- Foot of the bracket that tows an energy chain along with a robot's track carriage.
- Datum: the centre of the bracket's arm, a 50 mm square steel tube that stands at right angles to this part.
- Carriage side: a milled pad reaching from −125 to +75 mm along the track and 42 mm up and down. It has M12 threads at −105 and +55 mm, at the tube's mid-height.
- The chain pulls 500 N along the track, 235 mm out from the pad and 237 mm above the tube's centre. It also weighs 250 N.
- The bracket must come off for chain repairs.
- Indoors, with welding dust.
- Quantity: 300 a year.

This is a flat plate, laser-cut from 10 mm S235, which welds easily to the tube. It measures 196 × 84 mm, so it fills the pad, and it reaches further to the side of the distant thread. Two 13.5 mm holes take the M12 screws.

The pull along the track tries to swing the arm: 500 × 235 = 118 N m. Over screws 160 mm apart that is about 735 N each. The longer side is the weaker one, with 80 mm from tube to screw: 735 × 80 / (84 × 10² / 6) = 42 MPa. The chain's weight, 250 N at 235 mm, about doubles that. S235 still bears it easily, and a stronger steel would gain nothing.

The corners are rounded to 8 mm. The holes are cut with the outline, so the plate needs no machining before it is welded.

The model, in CadQuery:

```python
"""Driver flange."""

import cadquery as cq

CLEAR = {3: 3.4, 4: 4.5, 5: 5.5, 6: 6.6, 8: 9, 10: 11, 12: 13.5, 16: 17.5, 20: 22, 24: 25}
DRIVER_T = 10
DRIVER_BOLTS = (-105, 55)

result = (
    cq.Workplane("XY")
    .center(-25, 0)
    .rect(196, 84)
    .extrude(DRIVER_T)
    .edges("|Z")
    .fillet(8)
    .cut(
        cq.Workplane("XY")
        .pushPoints([(x, 0) for x in DRIVER_BOLTS])
        .circle(CLEAR[12] / 2)
        .extrude(DRIVER_T)
    )
)
```
